- Stops dirt escaping behind a robot vacuum's brush, and seals the guard that carries the lip to the brush housing.
- Datum: the brush axis, 19 mm above the floor, on the robot's centre line.
- Brush: 19 mm radius, from 88 mm right to 81 mm left.
- Guard plate: underside 3.8 mm and inner face 5.8 mm above the floor; the mouth's rear edge is 17.5 mm behind the axis.
- Holes in the plate, 7.6 × 3.6 mm, 22.5 mm behind the axis: 68 and 27.5 mm right, 20 and 60.5 mm left.
- Housing flange: flat, facing down, 9.2 mm above the floor, over the plate from 20.2 mm behind the axis. A window pierces it from 22 to 28.5 mm behind the axis, 74 to 84 mm left.
- Suction up to 7 kPa. Grit, water, floor joints.
- The guard comes off often; the lip stays on it.
- 300,000 pieces a year.

It has to yield to grit and floor joints and spring back for years, wet or dry, so I press it in silicone. Being soft, it can have undercuts that simply strip from the mould.

One profile, the full 169 mm long, is there for both jobs. From the mouth's rear edge a blade slants forward and down to 0.8 mm above the floor. Its tip stays 2.6 mm clear of the brush. A lip that touched the floor would push crumbs ahead of it.

A 1.3 mm flange lies on the plate's inner face. From it a thin fin rises to 9.5 mm, so the housing's flange bends it by 0.3 mm when the guard is closed. That seals with hardly any force on the guard's fastening. The fin meets the flange 20.4 to 21.3 mm behind the axis, on the strip ahead of the window, which is unbroken. If it stood 4 mm further back, its left 7 mm would lie under the window, and air would leak in ahead of it through a gap of about 2 × 7 mm.

Four lugs fill the holes. Their heads, 8.6 × 4.4 mm, are larger than the holes by about half a millimetre a side and tapered, to pull through once and stay. The heads alone would give nothing to pull by: they are 1.2 mm high, the plate is 2 mm thick, and even their tips are slightly larger than the holes. So each head has a tail, 6 × 2.4 mm and 12 mm long, that is threaded through the hole, pulled from below and cut off level with the head.

The part in build123d (millimetres):

```python
"""Guard lip. The origin is on the floor, 17 mm behind the brush axis; x runs to the robot's left, y aft and z up."""

from build123d import *

WALL = 2
DRAFT = 1
ROLLER_X = (-88, 81)
FLANGE_Z = (9.2, 11.2)
GUARD_Z = 3.8
MOUTH_Y = (-33, 0.5)
LIP_LUGS = (-68, -27.5, 20, 60.5)
ORIGIN = (0, 0)
ALONG_X = Plane.YZ  # sketch x is y, sketch y is z, and it rises along +x


def outline(*corners, r=0):
    """A polygon; each corner is rounded by its third number, or by r."""
    with BuildSketch() as sketch:
        Polygon(*[c[:2] for c in corners], align=None)
        for corner in corners:
            if radius := corner[2] if len(corner) > 2 else r:
                fillet(sketch.vertices().sort_by_distance((*corner[:2], 0))[0], radius)
    return sketch.face()


def span(x0, x1, y0, y1, r=0):
    (x0, x1), (y0, y1) = sorted((x0, x1)), sorted((y0, y1))
    return outline((x0, y0), (x1, y0), (x1, y1), (x0, y1), r=r)


def panel(w, h, at=ORIGIN, r=0):
    return span(at[0] - w / 2, at[0] + w / 2, at[1] - h / 2, at[1] + h / 2, r)


def prism(face, z0, z1, draft=DRAFT, plane=Plane.XY):
    """The sketch at z0, extruded to z1; it narrows on the way by the draft."""
    way = Vector(0, 0, z1 - z0)
    solid = Solid.extrude(face.moved(Pos(0, 0, z0)), way)
    if draft:
        flanks = [f for f in solid.faces() if f.bounding_box().size.Z > abs(z1 - z0) / 2]
        solid = solid.draft(flanks, Plane(origin=(0, 0, z0), z_dir=way), draft)
    return solid.moved(plane.location)


def pad(face, z0, z1, draft=DRAFT, plane=Plane.XY, mode=Mode.ADD):
    add([prism(f, z0, z1, draft, plane) for f in (face if isinstance(face, list) else [face])], mode=mode)


(x0, x1), y, top = ROLLER_X, MOUTH_Y[1], GUARD_Z + WALL
with BuildPart() as lip:
    pad(outline((y - 5.6, 1), (y - 4.4, 0.8), (y, GUARD_Z), (y, top), (8.6, top), (8.6, top + 1.3), (y - 1.3, top + 1.3), (y - 1.5, GUARD_Z + 0.5)), x0, x1, 0, ALONG_X)
    pad(outline((0.6, top + 1), (1.7, top + 1), (4.3, FLANGE_Z[0] + 0.3), (3.4, FLANGE_Z[0] + 0.3)), x0, x1, 0, ALONG_X)  # a fin seals on the housing's flange, ahead of its window
    pad([panel(7.6, 3.6, (x, 5.5), 1) for x in LIP_LUGS], top, GUARD_Z, 0)
    pad([panel(8.6, 4.4, (x, 5.5), 1.2) for x in LIP_LUGS], GUARD_Z, GUARD_Z - 1.2, 15)  # lugs, pulled through the guard
    pad([panel(6, 2.4, (x, 5.5), 0.8) for x in LIP_LUGS], GUARD_Z - 1.2, GUARD_Z - 13.2)  # by these tails, which are then cut off

result = lip.part
```
